- Connects an exercise bike's saddle stem to the front end of the tube that slides fore and aft.
- Sliding tube: steel, 38 x 38 x 1.5 mm, its corners rounded to 3 mm outside, cut square. Its front end is the datum.
- Stem: solid steel, 22 mm across, upright, with its axis 30 mm ahead of the datum. It starts level with the tube's underside and is straight for 37 mm before it bends back.
- A 120 kg rider puts 1,180 N on the saddle, up to 164 mm behind the stem's axis.
- It is in plain view under the saddle, where sweat runs down. Tube and stem are chromed together with it.
- Yearly need: 4,000.

The load puts 193 Nm into the joint, and the stem must not rely on a thin line of weld. The nose is therefore a solid block of S235 with a seat milled for the stem, 22 mm across and the full 38 mm high. The stem is welded round that seat.

The block starts as 38 mm square as the tube and tapers at 13 degrees a side to 25 mm over its 28 mm length, so the flat sides of the tube run into the round stem without a step. So do the corners: the block's four long edges are rounded to 3 mm like the tube's. Left sharp, they would stand 1.2 mm proud of the tube's corners, in plain view and within reach of the hand. The front face stops 2 mm short of the stem's axis. The seat thus wraps just under half of the stem, which can be laid in from the front.

Behind the seat, 19 mm of solid metal is left. The section there is 29 mm wide and 38 mm high, and 193 Nm stresses it to only 28 MPa, with its rounded corners allowed for.

Two bevelled saw cuts, one milled seat and the rounding of four edges make it from flat bar, with no forming die.

The part in CadQuery (millimetres):

```python
"""Slider nose. Coped, so that the stem is seated and welded all round its seat."""

import math
import cadquery as cq

POST = 38
TUBE_R = 3  # the sliding tube's corners
SLIDER_FRONT = 84
NOSE_L, NOSE_TAPER = 28, 13
STEM_D = 22
STEM_X = 114

y = POST / 2 - NOSE_L * math.tan(math.radians(NOSE_TAPER))
stem = (
    cq.Workplane("XY")
    .center(STEM_X - SLIDER_FRONT, 0)
    .circle(STEM_D / 2)
    .extrude(POST / 2, both=True)
)
nose = (
    cq.Workplane("XY")
    .polyline([(0, -POST / 2), (NOSE_L, -y), (NOSE_L, y), (0, POST / 2)])
    .close()
    .extrude(POST / 2, both=True)
    .edges("not(|Y or |Z)")  # the four long edges, which run on from the tube's corners
    .fillet(TUBE_R)
    .cut(stem)
)

result = nose
```
